A stair climber's controller must know whether its hinged track rail is straight or fully bent. Two inductive switches on the chassis look rearward at a target that moves with the rail.

Datum: the rail's hinge axis, y rearward, z up, x from the machine's middle, rail straight.
- The target sits on the front face of a steel cross tube: face at y 235, z -20 to 20. The tube's corners are rounded to 8 mm, so the face is flat from z -12 to 12.
- The rail swings up 13 degrees about the hinge.
- "Straight" switch: 12 mm face at y 226, x 42, z 27. It must see steel only when the rail is straight.
- "Bent" switch: 12 mm face at y 223, x 78, z 40. It must see steel only at 13 degrees.
- Both sense steel at up to 4 mm and must never be touched.
- Quantity: 150 a year.

One flat plate can serve both switches if it has a finger for each, at different heights. I cut a Z shape from 6 mm S235 by laser, with no bends.

The upper finger, 14 mm high, stands above the tube in front of the "straight" switch. The lower one, 16 mm high, lies on the tube and is welded to it. Its lowest 6 mm stand off the tube's rounded corner, so the weld runs along its upper edge and the stem. At 13 degrees the tube's front has risen by about 50 mm, which brings the lower finger in front of the "bent" switch and the upper one well above both.

The 6 mm thickness puts the front face at y 229, 3 mm from the first switch. Bent, the plate leans by 13 degrees: the gap to the second is also about 3 mm at the middle of its face, inside the 4 mm range, but only about 1.4 mm at its upper edge. So that switch is set with the rail bent. The 8 mm stem between the fingers passes each switch with 8 mm to the side, so neither sees it.

The plate misses one need: steel is not seen only at the two ends. The "straight" switch sees its finger up to about 2 degrees, and the "bent" one from about 10.5. No finger cures that: one that covers the 12 mm face has to move 6 mm before its edge reaches the switch's axis, and that takes about 1.5 degrees. So I have asked the controller's programmer to take the rail as straight or bent only once the cylinder has run that way for a full second with the switch closed. That brings it to the end of its stroke: at 4 degrees a second, the last 2.5 degrees take about 0.6 s. If the run is cut short, or the cylinder runs back, the rail counts as neither, though the switch may still be closed.

The part in CadQuery (millimetres):

```python
"""Rail flag. y = 0 is the tube's front face, and the hinge axis lies at z = 64."""

import cadquery as cq

PLATE = 6
RAIL_FLAG = [(34, 84), (56, 84), (56, 46), (86, 46), (86, 62), (64, 62), (64, 98), (34, 98)]  # x, z: a finger for each rail switch

flag = cq.Workplane("XZ").polyline(RAIL_FLAG).close().extrude(PLATE).edges("|Y").fillet(1)

result = flag
```
